- Keeps a 12 mm test finger off the three upper jaws of a fuse switch, and holds the arc plates over them.
- Datum: centre of the mounting plate's face; X across, Y up, Z out (mm).
- Jaws at X 0 and ±82, from Y 50.5 up, tips near Z 80. Blades 6 thick swing in from the front, as far as Y 81, down to Z 48.5.
- Fuse bodies swing up to Y 42.4.
- Base floor: Z 28 to 30.5, with slots 3.6 × 6.5 at X ±117, Y 75. Phase walls, 3 thick, at X ±41, reach Z 112 as far as Y 50 and Z 82 above that.
- Per pole, five steel plates 1.2 thick at 3.5 pitch from Z 86.5, pushed in from above; 23.6 wide, with ears 32 wide at Y 90.5 to 93.5.
- Cover: 5 mm detent holes at Y 85, Z 101 in side walls at X ±120.8; seal slots 3.5 wide at X ±101, Y 73, where the front face is at Z 131.8. Seal wire 1.5. The cover's rim is at Z 90, with reliefs 1.5 deep in the side walls at Y 29 to 77.
- Top terminal cover: slid on from above, with a cowl over each pole's plates from Y 84 to 103, 39 wide inside and up to Y 101 and Z 105.3 inside. It comes off before the guard.
- Removable with a screwdriver from the front.
- 20,000 a year.

The guard sits beside arcs and has to snap, so it is moulded in PA6-GF30 V0.

Its 1.6 mm screen stands at Y 44.3, clear of the swinging bodies and 6.2 mm in front of the jaws. The blade slots are 6.6 to 7 mm wide beside the jaws' near edges: the test finger's tapered tip enters them by about 6 mm and stops just short of the jaws, so the 6.2 mm must not shrink.

Three hoods hold the plates in grooves that open upward, which lets one slide draw all three. Claws overlap the plates' ears by 1 mm.

Two legs stand on the base floor and barbs snap beneath it. A 10 mm tab above each leg is levered outward: the 4 mm strip of deck beside its slit twists and draws the barb in.

Side tongues carry 0.9 mm bumps for the cover's detent holes. The seal tabs rise to Z 137.5 with a 2 mm hole at Z 134, in front of the cover's face.

The model, in CadQuery:

```python
"""Upper guard."""

from math import radians, tan
import cadquery as cq

HALF = 125
PITCH = 82
POLES, BETWEEN, SIDES = (-PITCH, 0, PITCH), (-PITCH / 2, PITCH / 2), (-1, 1)
WALL, THIN, PLAY, DRAFT = 2.5, 2, 0.2, 0.5  # inside corners of the mouldings are sharp
LEAN = tan(radians(DRAFT))
BLADE_Z = (48.5, 80.5)
BLADE_SLOT, BLADE_REACH = 6.6, 81  # the blades swing inside these
RIM = 90
RIM_END = 123
FLOOR, INSIDE = (28, 30.5), 122
BAY_Y, BAY_TOP, PHASE_T = 50, 112, 3  # phase walls
CATCH_Y = 75
PIVOT_Z = 73
CONTACT_Y = 3
CLIPS_APART = 95
SET_BACK = 6.2
UPPER_X = 118
UPPER_Y = (44.5, RIM_END)
UPPER_TOP = 84
HOOD_X, HOOD_END, HOOD_TOP, SCREEN_T, SCREEN_Z = 14, 90, 105, 1.6, 34
PLATE_T = 1.2
PLATE_W = 24
PLATE_Y = (55, 93.5)
PLATE_GRIP = 1.5
PLATE_SEAT = 71
PLATE_EAR = 16
CLAW_Y = (78, 97)
CLAW_T = 1.7
CLAW = 1.2
PLATE_Z = [UPPER_TOP + 2.5 + 3.5 * k for k in range(5)]
LEG_W = 10
LEG_LEAN = 0.6
LEG_BARB = 1.2
BARB_W = 6
TAB_HIGH = 10
TORSION_BAR = 4
SEAL_X, SEAL_Y, SEAL_W, SEAL_TOP, SEAL_EYE, SEAL_HOLE = 101, 73, 8, 137.5, 134, 2
AIR_X, AIR_W, AIR_Z, DECK_VENT_Y = (18, 23, 28), 3, 45, (50, 72)  # cooling air passes slots in the screen and vents in the deck
UPPER = UPPER_X, UPPER_Y, UPPER_TOP, CLIPS_APART / 2 + CONTACT_Y - SET_BACK, CATCH_Y  # half width, deck, its height, the screen's face, legs
COWL_Y = (84, 103)
COVER_X = 123.3
FRONT = 129
RING_Y = (-53, 85)
RING_Z = 101
RELIEF_DEEP = 1.5
DETENT = 0.9
DETENT_Y = (83, 96)


def about(middle, size):
    return middle - size / 2, middle + size / 2


def block(xs, ys, zs, angle=DRAFT):
    """A block narrowing toward the end of its span in Z."""
    way = 1 if zs[1] > zs[0] else -1
    plane = cq.Plane(origin=(sum(xs) / 2, sum(ys) / 2, zs[0]), xDir=(1, 0, 0), normal=(0, 0, way))
    return cq.Workplane(plane).rect(xs[1] - xs[0], ys[1] - ys[0]).extrude(abs(zs[1] - zs[0]), taper=angle)


def box(xs, ys, zs):
    return block(xs, ys, zs, 0)


def prism(points, ys):
    """An outline in X and Z, extruded along Y."""
    return cq.Workplane("XZ", origin=(0, ys[1], 0)).polyline(points).close().extrude(ys[1] - ys[0])


def pair(shape):
    """A feature and its twin on the left."""
    return shape.mirror("YZ", union=True)


def leg_face(half, top):
    """The outer face of a guard's leg, from the deck to the barb."""
    return [(half, top - THIN), (half + LEG_LEAN, FLOOR[0] - PLAY)]


def guard(half, ys, top, face, leg_y):
    """A deck with a finger screen before the jaws, on two legs that stand on the base's floor and snap through it; it lies toward +Y"""
    (root, (x, z)), under = leg_face(half, top), top - THIN
    leg = prism([(half - THIN, under), (x - THIN, z - 4), (x - 1, z - 4), (x + LEG_BARB, z - 0.5), (x + LEG_BARB, z), (x, z), root], ys)
    screen = [(ys[0], top), (face, PIVOT_Z), (face - (PIVOT_Z - SCREEN_Z) * LEAN, SCREEN_Z)]
    behind = (
        cq.Workplane("YZ", origin=(-half, 0, 0))
        .polyline([*screen, (ys[1], SCREEN_Z), (ys[1], top)])
        .close()
        .extrude(2 * half)
    )
    deck = (
        behind.cut(behind.translate((0, SCREEN_T, 0)))
        .union(box((-half, half), (ys[0] + 1, ys[1]), (under, top)))
        .union(pair(leg.intersect(block((0, HALF), about(leg_y, LEG_W), (top, FLOOR[1])))))
        .union(pair(leg.intersect(block((0, HALF), about(leg_y, BARB_W), (FLOOR[1], 0)))))
        # release: a screwdriver in the slit levers the tab outward; the deck's edge twists, and the leg draws its barb in
        .union(pair(block((half - THIN, half), about(leg_y, LEG_W), (top, top + TAB_HIGH))))
        .cut(pair(box((half - TORSION_BAR - THIN, half - TORSION_BAR), about(leg_y, LEG_W + 2 * TORSION_BAR), (under, top))))
    )
    # cheeks line the blade's slot as far as the jaw, and back the blade in a short circuit
    cheeks = behind.intersect(block(about(0, BLADE_SLOT + 2 * WALL), (0, face + SET_BACK - PLAY), (under, BLADE_Z[0] - 3.5)))
    for pole in POLES:
        deck = deck.union(cheeks.translate((pole, 0, 0)))
        for x in AIR_X[:2]:
            deck = deck.cut(pair(box(about(x, THIN), DECK_VENT_Y, (under, top))).translate((pole, 0, 0)))
    return deck


def guard_slots(edge, deck, top):
    """Ways for the blades, with a lead-in, for cooling air and for the phase walls"""
    low, reach = BLADE_Z[0] - 1.5, BLADE_REACH + 0.5
    wide = BLADE_SLOT + 2 * (top - low) * LEAN
    ways = [block(about(0, wide), (0, reach), (top, low)), block(about(0, wide + 2), (0, reach + 1), (top, top - THIN), 45)]
    ways += [block(about(s * x, AIR_W), (0, edge + THIN), (deck, AIR_Z)) for x in AIR_X for s in SIDES]
    return [way.translate((x, 0, 0)) for x in POLES for way in ways] + [
        block(about(x, PHASE_T + 1.6), (0, BAY_Y + 1), (top, FLOOR[1])) for x in BETWEEN
    ]


def chute():
    """The grooved room in a hood, open upward"""
    deep = HOOD_END - PLATE_SEAT
    grow = 2 * deep * LEAN + PLAY
    low, high = UPPER_TOP + 0.5, HOOD_TOP - 1.5
    room = (
        cq.Workplane("XZ", origin=(0, HOOD_END, (low + high) / 2))
        .rect(PLATE_W - 2 * PLATE_GRIP, high - low)
        .extrude(HOOD_END - UPPER_Y[0] - THIN, taper=DRAFT)
    )
    for z in PLATE_Z:
        room = room.union(
            cq.Workplane("XZ", origin=(0, HOOD_END, z + PLATE_T / 2))
            .rect(PLATE_W + 2 * PLAY, PLATE_T + grow)
            .extrude(deep, taper=DRAFT)
        )
    return room


def claw_window():
    """It frees a claw from the deck"""
    return box((HOOD_X + PLAY, PLATE_EAR + CLAW_T + 1.5), (CLAW_Y[0], CLAW_Y[1] + 1.5), (UPPER_TOP - THIN, PLATE_Z[0] - 1.5))


under, (y0, y1) = UPPER_TOP - THIN, about(SEAL_Y, SEAL_W)
tongue, hood = COVER_X - WALL - PLAY, PITCH + HOOD_X - 1
face, catch, (root, tip) = PLATE_EAR + PLAY, PLATE_Y[1] + PLAY, CLAW_Y

# an arm from the hood, a finger along the plates and a hook at its tip
claw_z = (UPPER_TOP, HOOD_TOP - THIN)
hook = [(face + CLAW_T, catch), (face + CLAW_T, tip), (face + 0.5, tip), (face - CLAW, catch + 0.8), (face - CLAW, catch)]
claw = (
    block((HOOD_X - 1, face + CLAW_T), (root - WALL, root), claw_z)
    .union(block((face, face + CLAW_T), (root - WALL, catch + 0.8), claw_z))
    .union(cq.Workplane("XY", origin=(0, 0, claw_z[0])).polyline(hook).close().extrude(claw_z[1] - claw_z[0], taper=DRAFT))
)

upper = guard(*UPPER)
for x in BETWEEN:  # the phase walls run on between the hoods
    upper = upper.union(block(about(x, THIN), (BAY_Y + 1, COWL_Y[1] - 1), (UPPER_TOP, BAY_TOP)))

# arc hoods
arc_hood = block((-HOOD_X, HOOD_X), (UPPER_Y[0], HOOD_END), (UPPER_TOP, HOOD_TOP)).cut(chute())
claws, windows = pair(claw), pair(claw_window())
for x in POLES:
    upper = (
        upper.union(arc_hood.translate((x, 0, 0)))
        .union(claws.translate((x, 0, 0)))  # claws snap behind the plates' ears
        .cut(windows.translate((x, 0, 0)))
    )
for slot in guard_slots(UPPER_Y[0], UPPER_TOP, HOOD_TOP):
    upper = upper.cut(slot)

# tab for the seal wire
stay = [(hood, UPPER_TOP), (UPPER_X - 2 * TORSION_BAR, UPPER_TOP), (SEAL_X, FRONT), (hood, HOOD_TOP)]
seal = (
    block(about(SEAL_X, 3.4), (y0 - 0.4, y1 + 0.4), (UPPER_TOP, SEAL_TOP))
    .edges(">Z")
    .edges("<Y or >Y")
    .chamfer(2.8)
    .cut(cq.Workplane("YZ", origin=(SEAL_X - 2, SEAL_Y, SEAL_EYE)).circle(SEAL_HOLE / 2).extrude(4))
    .union(prism(stay, UPPER_Y).intersect(block((0, HALF), about(SEAL_Y + THIN, WALL), (UPPER_TOP, FRONT))))
)
upper = upper.union(pair(seal))

# tongues that click into the cover's detent holes
blade = [(tongue - 2.8, under), (tongue - 0.3, under), (tongue, RING_Z - 2.1), (tongue - 0.5, RING_Z + 4), (tongue - THIN, RING_Z + 4)]
bump = [(tongue - 1, RING_Z - 2.1), (tongue, RING_Z - 2.1), (tongue + DETENT, RING_Z - 2.1 + DETENT), (tongue + DETENT, RING_Z - 0.5), (tongue - 1, RING_Z + 3)]
upper = (
    upper.union(pair(prism(blade, UPPER_Y).intersect(block((0, HALF), DETENT_Y, (under, BAY_TOP)))))
    .union(pair(prism(bump, about(RING_Y[1], 3))))
    # pads in the upper reliefs of the cover's rim
    .union(pair(block((UPPER_X - PLAY, INSIDE), (BAY_Y + 2, CATCH_Y - LEG_W), (under, RIM + RELIEF_DEEP))))
)

result = upper
```
